The power switch of a toy remote sits on the board, below the case's face. This part brings it to the thumb. Datum: the face, at the middle of the travel, z outward, x along the travel, mm.

- Travel: 1 each way, against a detent of about 2 N.
- Case: a recess 15.8 x 10 and 0.8 deep, with a slot 8.9 x 5.2 through its floor. The floor's underside is at z = -2.5.
- Switch: a knob 2 x 2 from z = -8.3 up to -4.3. The board goes in last and unseen, with the knob up to 1.4 off.
- Keeper: a separate plate, 1.2 thick with a 6.0 x 4.2 hole, goes on from inside and is cemented with its upper face at z = -2.8. It stops a child from pulling the slider out.
- The slot should stay covered at both ends of the travel.
- 100,000 a year.

A plate of 12.8 x 9.4 mm fills the recess apart from the travel and about 0.5 mm at each end. At either end it still reaches about 1 mm past the slot. A ridge that rises 2.6 mm above the face, between two lower ribs, gives the thumb its push.

Under the plate a neck of 6.4 x 4.7 mm runs in the slot with about 0.2 mm to spare at each end, so the switch sets the stops and not the case. At z = -2.8 it steps in to a stem of 5.8 x 4 mm. The keeper comes up against that step, 0.3 mm clear of the case.

The stem ends in a fork about 2.2 mm wide, which leaves 0.1 mm on either side of the knob. Its mouth opens to 4.8 mm, so it finds a knob that is 1.4 mm off. It stops 0.7 mm above the switch's body.

The material is ABS, which takes solvent cement, and the whole shape is moulded in one shot, parted under the plate.

CAD program (build123d, mm):

```python
"""Slider."""

import math
from build123d import *

DRAFT = 1
PIVOT_Z = -6
SLIDER_SIZE = (12.8, 9.4)
RECESS_DEPTH = 0.8
SWITCH = (8.6, 4.3, 4.7)
SWITCH_KNOB = (2, 2, 4)
SLIDER_NECK = (6.4, 4.7)
SLIDER_STEM = (5.8, 4)
RECESS_FLOOR = -2.5
FORK_W, FORK_MOUTH, FORK_LEAD, FORK_Z = 2.2, 4.8, 1.5, -7.6  # straddles the switch's knob, and finds it from 1.4 mm off
KEEPER_TOP = RECESS_FLOOR - 0.3
RC_TOP = PIVOT_Z - 7


def block(w, l, z0, z1, r=0, draft=DRAFT):
    """A rib or pocket, w by l at z1 and wider by the draft toward z0."""
    more = abs(z1 - z0) * math.tan(math.radians(draft))
    with BuildPart() as body:
        for z, grow in ((z0, more), (z1, 0)):
            with BuildSketch(Plane.XY.offset(z)):
                RectangleRounded(w + 2 * grow, l + 2 * grow, r + grow) if r else Rectangle(w + 2 * grow, l + 2 * grow)
        loft(ruled=True)
    return body.part


def slab(points, width, plane=Plane.XZ):
    """A side profile, extruded evenly to both sides."""
    with BuildPart() as body:
        with BuildSketch(plane):
            Polygon(*points, align=None)
        extrude(amount=width / 2, both=True)
    return body.part


w, l = SLIDER_SIZE
under, crotch = -RECESS_DEPTH + 0.15, RC_TOP + SWITCH[2] + SWITCH_KNOB[2] + 0.4
with BuildPart() as slider:
    add(block(w, l, under, 0.9, 1.2))
    fillet(slider.edges().group_by(Axis.Z)[-1], 0.4)
    # Thumb ridge between two low ribs
    for x, wide, high in ((0, 2.2, 2.6), (-3.6, 1.4, 1.4), (3.6, 1.4, 1.4)):
        with BuildSketch(Plane.XZ) as ridge:
            with Locations((x, 0.5)):
                Trapezoid(wide + 0.6, high - 0.5, 78, align=(Align.CENTER, Align.MIN))
            fillet(ridge.vertices().group_by(Axis.Y)[-1], 0.45)
        extrude(amount=l / 2 - 0.5, both=True)
    # The neck runs in the shell's slot; the stem below it takes the keeper, and ends in a fork
    add(block(*SLIDER_NECK, under + 0.2, KEEPER_TOP, 0.5, 0.8))
    add(block(*SLIDER_STEM, KEEPER_TOP, FORK_Z, 0.3, 0.6))
    half = [(FORK_MOUTH / 2, FORK_Z), (FORK_W / 2 + 0.02, FORK_Z + FORK_LEAD), (FORK_W / 2 - 0.02, crotch)]
    add(slab(half + [(-x, z) for x, z in half[::-1]], l), mode=Mode.SUBTRACT)
    add(block(FORK_W - 0.2, FORK_W - 0.4, crotch - 0.1, under), mode=Mode.SUBTRACT)

result = slider.part
```
